A window hinge has a strut that swings about a fixed rivet near the lower end of a steel track. The strut runs above the track, and this spacer supports the rivet between them. Lengths are from the rivet's axis, heights from the track's back.

- Track: floor top at 0.9 mm, lower end at -32 mm. Its edges curl inward, leaving 14.6 mm between them; under the curls there is room up to height 2.9 mm, 18 mm wide.
- Rivet: 5 mm shank.
- Strut: underside at 7.2 mm, on a 1 mm washer; it swings 38 degrees and pulls or pushes with up to 165 N.
- A 4.2 mm screw at -20 mm fixes the track to the window frame. Its head is 8 mm wide and 3.5 mm high, must stay below the strut, and needs 2 mm of adjustment each way along the track.
- Damp basement air.
- Two per window, 40,000 a year.

Without a spacer the strut would load the rivet at 8.5 mm height, 7.6 mm above a thin track floor: 165 x 7.6/12.3 = 102 MPa in the shank, with all of the tilt on the riveted tail. A block up to 6.2 mm cuts the free lever to 2.3 mm and the stress to about 31 MPa. I mould it in glass-filled nylon, which is stiff and doesn't rust. Over its 5.3 mm of height the bore sees 165/(5 x 5.3) = 6 MPa on average, and more at its top.

A flange 1.7 mm thick slides under the track's curls, so the block can't lift. The body above is 14 mm wide, to pass between them. The rivet's bore is 5.1 mm, a close fit, since play here shows at the sash.

The screw's head sinks into a 9 mm wide pocket and sits at 2.6 mm, so its top stays just under the block's. The walls left beside the pocket stiffen the block. The slot below gives the 2 mm each way.

The model, in CadQuery:

```python
"""Pivot block. Fills the track's lower end, under the lowest screw; the pivot rivet passes through it and holds the strut off the track."""

import cadquery as cq

LAND = 27
INSET = 33
LIP = 8
TRACK_W = 22
TRACK_FROM = -32
TRACK_T, HEM_R, HEM_GAP, PLAY = 0.91, 1, 14.6, 0.3
ARM_T = 2.66
TRACK_SCREWS = (-20, 58, 192)
ADJUST = 2
RIVET_D = 5
WASHER_T = 1
PIVOT_FIT = 0.1
FLOAT = 0.5  # play each way between the strut and the sash's arm above it; it takes up the width of the welded frame and sash
BAR_Z = INSET + LIP - LAND - ARM_T
STRUT_TOP = BAR_Z - WASHER_T - FLOAT
STRUT_Z = STRUT_TOP - ARM_T
HEM_X, HEM_Z = TRACK_W / 2 - HEM_R - TRACK_T, TRACK_T + 2 * HEM_R
FLANGE = HEM_X - PLAY
SCREW_HOLE = 4.5
HEAD_ROOM = 9

top, screw = STRUT_Z - WASHER_T, TRACK_SCREWS[0]
slot_w = HEM_GAP - 2 * PLAY

block = (
    cq.Workplane("XY", origin=(0, 0, TRACK_T))
    .center(0, (TRACK_FROM + FLANGE) / 2)
    .rect(2 * FLANGE, FLANGE - TRACK_FROM)
    .extrude(2 * HEM_R - PLAY)
)
block = block.union(
    cq.Workplane("XY", origin=(0, screw / 2 - ADJUST, TRACK_T))
    .slot2D(2 * ADJUST - screw + slot_w, slot_w, 90)
    .extrude(top - TRACK_T, taper=1)
)
# the screw's head sinks between two stiffening ribs
block = block.cut(
    cq.Workplane("XY", origin=(0, screw + ADJUST, HEM_Z - PLAY))
    .slot2D(6 * ADJUST + HEAD_ROOM, HEAD_ROOM, 90)
    .extrude(top, taper=-1)
)
block = block.cut(cq.Workplane("XY").circle((RIVET_D + PIVOT_FIT) / 2).extrude(2 * top))
block = block.cut(
    cq.Workplane("XY", origin=(0, screw, 0))
    .slot2D(2 * ADJUST + SCREW_HOLE, SCREW_HOLE, 90)
    .extrude(top)
)

result = block
```
